This piece stays on a drone's anticlockwise motors and holds a quick-release propeller, which must refuse to seat if it is made for the other rotation. From the motor's top face on the rotor axis, it mates with a 4 mm stud 2.5 mm high and two M3 threads 6 mm each way along the blade; a block 15 mm wide along the blade and 33 mm across it rests 3 mm up and will be pocketed to suit. In that block two sprung pins lie across the blade, 6.5 mm up: 4.46 mm thick near the axis, tapering at 6° a side to 3.9 mm at 8.8 mm out, then a 2 mm neck out to 15.5 mm, and pressing moves them 3.5 mm inward to release. Thrust is 22 N, torque 0.5 N m, and we need 200 a year.

The pins' tapers have to be caught from above and their necks let go, so I use two forked lugs on a disc. Milled 6061-T6 suits 200 a year and holds the fits.

Each lug is 10 x 3.3 mm and 6.5 mm high, centred 7.85 mm from the axis, where the taper lies at rest and the neck arrives when the pin is pressed. A 4.5 mm eye takes the pin, and a 2.3 mm gap above it passes only the neck. The eye rises 7° inward to follow the taper. Peak torque puts 0.5 / (2 x 0.00785) = 32 N on each lug.

The lugs stand 0.6 mm off centre in opposite directions. A mirrored block misses them by 1.2 mm and stays on top.

The disc is 3 mm thick and 22 mm across, just enough to hold the lugs' outer ends. Its countersinks sink the screws 0.2 mm, so the block lies flat. The tines' inner faces are ramped, so a pin let go early draws the block down.

The model, in CadQuery:

```python
"""Black hub seat."""

import math
import cadquery as cq

SIDES = (1, -1)
M3_CLEAR = 3.4
SHAFT_D = 4
HUB_HOLES = [(-6, 0), (6, 0)]  # the 12 mm pattern of flat-root propellers
SEAT_D, SEAT_T, CSK_D, CSK_SUNK, HUB_EDGE = 22, 3, 6.72, 0.2, 0.3
LUG_Y = 7.85
LUG_SIZE = (10, 3.3)
LUG_H = 6.5
LUG_KEY = 0.6  # the lugs stand off centre, one way for anticlockwise propellers and the other for clockwise ones, so a propeller of the wrong hand stays on top of them
FORK_EYE, FORK_GAP, FORK_RISE, FORK_BEARS = 4.5, 2.3, 7, 8  # the eye rises inward to suit the pin's taper; y where its lips bear
FORK_RAMP, FORK_RAMP_H = 30, 1.9  # the tines overhang inward, so a pin that is let go early draws the hub home
PIN_Z = 3.5
TAPER_ANGLE = 6
TAPER_END = 8.8
TAPER_END_D = 3.9


def taper_radius(y):
    return TAPER_END_D / 2 + (TAPER_END - y) * math.tan(math.radians(TAPER_ANGLE))


def fork_eye(side):
    """On the eye's axis, z pointing inward. It lies a little under the pin's, so that the taper bears on the two lips of the gap."""
    pin_lip, eye_lip = (math.sqrt(r * r - FORK_GAP ** 2 / 4) for r in (taper_radius(FORK_BEARS), FORK_EYE / 2))
    rise = math.radians(FORK_RISE)
    return cq.Plane(
        origin=(0, side * FORK_BEARS, SEAT_T + PIN_Z + pin_lip - eye_lip / math.cos(rise)),
        xDir=(1, 0, 0),
        normal=(0, -side * math.cos(rise), math.sin(rise)),
    )


RAMP_FOOT = (LUG_Y - LUG_SIZE[1] / 2 + FORK_RAMP_H * math.tan(math.radians(FORK_RAMP)), SEAT_T + LUG_H - FORK_RAMP_H)
sense = 1

top = SEAT_T + LUG_H
seat = (
    cq.Workplane("XY")
    .circle(SEAT_D / 2)
    .extrude(SEAT_T)
    .faces(">Z")
    .workplane()
    .pushPoints([(side * sense * LUG_KEY, side * LUG_Y) for side in SIDES])
    .slot2D(*LUG_SIZE)
    .extrude(LUG_H)
    .faces(">Z")
    .edges()
    .chamfer(HUB_EDGE)
)

# each lug is a fork: its eye holds the pin's taper, its gap lets the pin's neck through
for side in SIDES:
    seat = seat.cut(cq.Workplane(fork_eye(side)).circle(FORK_EYE / 2).extrude(LUG_SIZE[1], both=True))
gap = (
    cq.Workplane("XY", origin=(0, 0, SEAT_T + PIN_Z))
    .rect(FORK_GAP, 2 * SEAT_D)
    .extrude(LUG_H - PIN_Z)
)
ramp_y = LUG_Y - LUG_SIZE[1] / 2
ramp = (
    cq.Workplane("YZ")
    .polyline([RAMP_FOOT, (ramp_y, top), (-ramp_y, top), (-RAMP_FOOT[0], RAMP_FOOT[1])])
    .close()
    .extrude(SEAT_D, both=True)
)
shaft = cq.Workplane("XY").circle(SHAFT_D / 2).extrude(SEAT_T)
seat = seat.cut(gap).cut(ramp).cut(shaft)

result = (
    seat.copyWorkplane(cq.Workplane("XY", origin=(0, 0, SEAT_T)))
    .pushPoints(HUB_HOLES)
    .cskHole(M3_CLEAR, CSK_D + 2 * CSK_SUNK, 90)
)
```
